This piece links a 16 mm air piston to two swinging jaws. Datum: its seat on the piston's stop washer, z toward the jaws, with the jaws closed. From there it travels 0.3 mm down and 9.25 mm up.

- Piston: M4 thread, 8 mm deep, under a washer 1 mm thick with a 4.3 mm hole.
- It slides through an O-ring for 6 mm and a 6 mm bush at z 12.9 to 16.9. Above the bush is a 10.4 mm round well.
- From z 26.4 to 42.9 a way, 12.2 mm in x and 10.4 in y with R2 corners, must guide it sideways.
- Two drive pins, 2.5 x 8 mm, lie along y at x ±4, z 32.85.
- Each pin works in a jaw hub 4 mm thick, centred on y 0.
- Loads: 161 N push, 138 N pull, and 144 N sideways at the pins.
- 10 million cycles, 5,000 a year.

Rod and fork are one piece, so that no joint can shift the pins off the rod's axis. It is turned from tempered 420 bar, which stays machinable; the fork is then milled, and rod and guide faces are ground in one holding.

The rod is 5.97 mm, loose enough in its bush that the way leads. The fork is 12.16 mm wide, with 0.04 mm of play. Its sides take the 144 N right beside the pins, over about 2.1 x 4.5 mm, or 15 MPa on average. A turned diameter of 13.8 mm rounds their edges to clear the way's R2 corners. Below, the stem narrows to 10 mm and enters the well.

The fork is 8 mm thick, as long as the pins, with a 4.3 mm gap for the hubs. The pins are bonded into 2.52 mm holes.

The M4 stud has a 3 mm relief, its weakest section: 138 / 7.07 = 20 MPa under full pull.

The part in build123d (millimetres):

```python
"""Fork rod. The shoulder that seats on the stop washer lies on z = 0."""

from build123d import *

PIVOT_X = 8.5
DRIVE_ARM = 4.5
DRIVE_PIN_D = 2.5
BOND_PLAY = 0.02
DRIVE_LEAD = 0.15
DRIVE_HOLE_D = DRIVE_PIN_D + BOND_PLAY
DRIVE_X = PIVOT_X - DRIVE_ARM
FORK_T, FORK_GAP, FORK_FLOOR, FORK_PIN_Z = 8, 4.3, 2.4, 15.3
FORK_EYE, FORK_CORNER_R = 2.1, 1.5  # from a pin's axis to the fork's side and top
STEM_D, STEM_H, FLARE_D, FLARE_H = 10, 9.5, 13.8, 1.9
WAY_W, WAY_PLAY = 2 * (DRIVE_X + FORK_EYE), 0.04
FORK_W = WAY_W - WAY_PLAY
ROD_D, ROD_PLAY, ROD_L, ROD_ROOT_R, ROD_LEAD = 6, 0.03, 17.55, 0.5, 0.3
ROD_M, ROD_FOOT_L, ROD_TIP, RELIEF_D, RELIEF_W = 4, 8.2, 0.5, 3, 1.2
WASHER_T = 1
STANDING = (Align.CENTER, Align.CENTER, Align.MIN)


def half_section(*points):
    """A turned piece's section from (diameter, z) points."""
    with BuildSketch(Plane.XZ) as section:
        with BuildLine():
            Polyline([(d / 2, z) for d, z in points], close=True)
        make_face()
    return section.sketch


d, pins = ROD_D - ROD_PLAY, ROD_L + FORK_PIN_Z
top, relief = pins + FORK_EYE, -WASHER_T - RELIEF_W
with BuildPart() as rod:
    # Stud, relief, a pilot for the washer, rod, stem and head
    revolve(half_section(
        (0, -ROD_FOOT_L), (ROD_M - 2 * ROD_TIP, -ROD_FOOT_L), (ROD_M, ROD_TIP - ROD_FOOT_L), (ROD_M, relief),
        (RELIEF_D, relief), (RELIEF_D, -WASHER_T), (ROD_M, -WASHER_T), (ROD_M, 0),
        (d - 2 * ROD_LEAD, 0), (d, 2 * ROD_LEAD), (d, ROD_L), (STEM_D, ROD_L), (STEM_D, ROD_L + STEM_H),
        (FLARE_D, ROD_L + STEM_H + FLARE_H), (FLARE_D, top), (0, top)), Axis.Z)
    fillet(rod.edges().filter_by(GeomType.CIRCLE).filter_by_position(Axis.Z, ROD_L, ROD_L).sort_by(SortBy.RADIUS)[0], ROD_ROOT_R)
    # Flats and sides
    with BuildSketch(Plane.XZ):
        with Locations((0, top)):
            RectangleRounded(FORK_W, 2 * top, FORK_CORNER_R, align=(Align.CENTER, Align.MAX))
    extrude(amount=FORK_T / 2, both=True, mode=Mode.INTERSECT)
    # The gap for the hubs, and the pin holes
    with Locations((0, 0, ROD_L + FORK_FLOOR)):
        Box(FLARE_D, FORK_GAP, top, align=STANDING, mode=Mode.SUBTRACT)
    with Locations(Plane.XZ.offset(FORK_T / 2)), Locations((-DRIVE_X, pins), (DRIVE_X, pins)):
        CounterSinkHole(DRIVE_HOLE_D / 2, DRIVE_HOLE_D / 2 + DRIVE_LEAD, FORK_T, 90)

result = rod.part
```
